- One of two equal side plates of a left-handed mecanum wheel. The pair holds eight free rollers between them.
- Datum: wheel's middle, z along its axle.
- Roller axles: M2 rods that cross the middle plane at radius 23.5, every 45 degrees. Each is tilted 45 degrees, its outer end leaning clockwise as seen from outside.
- Each axle carries a clamped sleeve, 31.2 mm long and centred, whose ends need flat, square seats.
- Rollers: 30 mm long, 13 across the middle, 8.8 at the ends.
- Core: end face at z = 14, boss 14 mm across and 1.5 high. A key on it is 1.6 wide and reaches radius 8.1, in line with one of three M3 bolts on a 23 mm circle.
- The floor is at radius 30.
- Load at one axle: 17 N radially and 17 N along it.
- Indoors, 2,000 a year.

Eight slanted seats around a flat middle can be made from one sheet. I laser-cut a star from 1.5 mm aluminium 5052, which bends well, and fold eight tabs to 45 degrees with an inside radius of 1.5 mm. Each tab then stands square to its axle, and the bend lines are placed so that the tabs of two facing plates lie 31.2 mm apart.

The thickness matches the core's boss, so the outer face ends flush at 15.5 mm.

Each tab has a 2.2 mm hole in a rounded eye of 2.7 mm radius, which keeps it inside the tread's circle. A slit 1.5 mm wide with a round end frees each tab from its neighbour for bending.

The 14.3 mm bore centres on the boss. A notch 1.8 mm wide takes the key, so the plate fits at one angle only, with its holes in line with the other plate's. The three bolt holes are 3.4 mm.

CAD program (FreeCAD, mm):

```python
"""Left-hand plate. Its inner face is on z = 0 here, which is z = 14 from the wheel's middle; the tabs fold toward -z."""

import FreeCAD as App
import Part
from FreeCAD import Vector
from math import acos, atan2, degrees, radians, sqrt, tan

M3_CLEAR = 3.4
WHEEL_R, WHEEL_W = 30, 31
ROLLERS = 8
ROLLER_TILT = 45
ROLLER_D = 13
ROLLER_CIRCLE = WHEEL_R - ROLLER_D / 2
SLEEVE_L = 31.2
STAR_T, STAR_BEND, STAR_BORE = 1.5, 1.5, 14.3
TAB_R, TAB_HOLE, TAB_INSIDE = 2.7, 2.2, 17.6
SLIT_W, SLIT_ROOT = 1.5, 4.6
TIE_PCD = 23
TIE_BOLTS = 3
CORE_L = WHEEL_W - 2 * STAR_T
KEY_W = 1.6
KEY_R = 8.1
KEY_PLAY = 0.2
TAB_START = SLEEVE_L / 2 * sqrt(2) - CORE_L / 2 - STAR_BEND * tan(radians(ROLLER_TILT / 2))  # where a tab leaves the flat
TAB_REACH = CORE_L / 2 * sqrt(2) - SLEEVE_L / 2 - STAR_BEND * tan(radians(ROLLER_TILT / 2))  # from its bend to the axle

X, Y, Z = Vector(1, 0, 0), Vector(0, 1, 0), Vector(0, 0, 1)


def turn(point, angle):
    """A point turned about the z axis."""
    return App.Rotation(Z, angle).multVec(point)


def make_star():
    """The flat middle of a side plate: eight arms, each ending where its tab is bent."""
    outside, step = ROLLER_CIRCLE + TAB_R, 360 / ROLLERS
    root = Vector(TAB_INSIDE - SLIT_W / 2, SLIT_ROOT, 0)
    tip = turn(Vector(outside, TAB_START, 0), step)
    way = degrees(atan2(tip.y - root.y, tip.x - root.x) + acos(SLIT_W / 2 / (tip - root).Length))
    leave = root + turn(Vector(SLIT_W / 2, 0, 0), way)
    edges = []
    for k in range(ROLLERS):
        a, b, c, low, d, e = (turn(p, k * step) for p in (
            Vector(outside, TAB_START, 0),
            Vector(TAB_INSIDE, TAB_START, 0),
            Vector(TAB_INSIDE, SLIT_ROOT, 0),
            root - Vector(0, SLIT_W / 2, 0),
            leave,
            tip,
        ))
        edges += [
            Part.LineSegment(a, b).toShape(),
            Part.LineSegment(b, c).toShape(),
            Part.Arc(c, low, d).toShape(),
            Part.LineSegment(d, e).toShape(),
        ]
    star = Part.Face(Part.Wire(edges)).extrude(Vector(0, 0, STAR_T))
    star = star.cut(Part.makeCylinder(STAR_BORE / 2, STAR_T))
    notch_w = KEY_W + KEY_PLAY
    star = star.cut(Part.makeBox(KEY_R + KEY_PLAY, notch_w, STAR_T, Vector(0, -notch_w / 2, 0)))  # notch for the core's key
    for k in range(TIE_BOLTS):
        centre = turn(Vector(TIE_PCD / 2, 0, 0), k * 360 / TIE_BOLTS)
        star = star.cut(Part.makeCylinder(M3_CLEAR / 2, STAR_T, centre))
    return star


def make_flat_tab():
    """A tab beyond its bend, which ends on y = 0."""
    eye, heel = Vector(ROLLER_CIRCLE, TAB_REACH, 0), Vector(TAB_INSIDE, 0, 0)
    way = degrees(atan2(heel.y - eye.y, heel.x - eye.x) - acos(TAB_R / (heel - eye).Length))
    touch = eye + turn(Vector(TAB_R, 0, 0), way)
    corner = Vector(ROLLER_CIRCLE + TAB_R, 0, 0)
    side = eye + Vector(TAB_R, 0, 0)
    outline = Part.Wire([
        Part.LineSegment(touch, heel).toShape(),
        Part.LineSegment(heel, corner).toShape(),
        Part.LineSegment(corner, side).toShape(),
        Part.Arc(side, eye + Vector(0, TAB_R, 0), touch).toShape(),
    ])
    tab = Part.Face(outline).extrude(Vector(0, 0, STAR_T))
    return tab.cut(Part.makeCylinder(TAB_HOLE / 2, STAR_T, eye))


def make_right_hand_plate():
    hinge = Vector(0, TAB_START, -STAR_BEND)
    outside = ROLLER_CIRCLE + TAB_R
    section = Part.Face(Part.makePolygon([
        Vector(TAB_INSIDE, TAB_START, 0),
        Vector(outside, TAB_START, 0),
        Vector(outside, TAB_START, STAR_T),
        Vector(TAB_INSIDE, TAB_START, STAR_T),
        Vector(TAB_INSIDE, TAB_START, 0),
    ]))
    bend = section.revolve(hinge, Vector(-1, 0, 0), ROLLER_TILT)
    slanted = make_flat_tab().translated(Vector(0, TAB_START, 0)).rotated(hinge, X, -ROLLER_TILT)
    tab = bend.fuse(slanted).removeSplitter()
    tabs = [tab.rotated(Vector(0, 0, 0), Z, k * 360 / ROLLERS) for k in range(ROLLERS)]
    return make_star().multiFuse(tabs).removeSplitter()


right = make_right_hand_plate()
plate = right.mirror(Vector(0, 0, 0), Y)

result = plate
Part.show(result)
```
